Four of these tie together the steel core of a pocket corkscrew; two of them are also the pivots of its knife and worm. That makes 800,000 a year.
- Joins two plates, each 1.2 mm thick, with 2.2 mm holes in line
- Between the plates sit tools 2.0 mm thick in all, bored 3.0 mm; they must turn freely, with about 0.05 mm of side play, however hard the joint is closed
- Worst load: 700 N across the middle, shared by both plates
- Outside each plate there is a round recess, 4.0 mm across and 0.9 mm deep, for whatever stands out
- The joint is never reopened, and is washed daily

Side play has to survive the closing of the joint, so the rivet itself must set the gap. A collar 2.9 mm across and 2.05 long does that: the plates seat on its ends, and the tools turn on it with 0.1 mm of play in the bore.

From the collar a 2.1 mm tenon passes through each plate. At 700 N the two tenons share 6.9 mm² in shear, which is 100 MPa. Stainless 304 bears that, resists washing and is soft enough to form.

At this number I cold head it from wire, upsetting the collar in the middle. Both tenons are spun over at assembly into heads 3.4 mm across and 0.7 high, with rounded edges. They overlap the plate by 0.6 mm all round and stay 0.2 mm short of the recess floor.

CAD program (CadQuery, mm):

```python
"""Core rivet."""

import cadquery as cq

LINER_T = 1.2
GAP = 2.05
CORE_H = GAP / 2 + LINER_T
COLLAR_D = 2.9
TENON_D = 2.1
SET_D, SET_H = 3.4, 0.7

head = (
    cq.Workplane("XY")
    .workplane(offset=CORE_H)
    .circle(SET_D / 2)
    .extrude(SET_H)
    .faces(">Z")
    .edges()
    .fillet(0.5)
)

rivet = (
    cq.Workplane("XY")
    .cylinder(2 * CORE_H, TENON_D / 2)
    .union(cq.Workplane("XY").cylinder(GAP, COLLAR_D / 2))
    .union(head)
    .union(head.mirror("XY"))
)

result = rivet
```
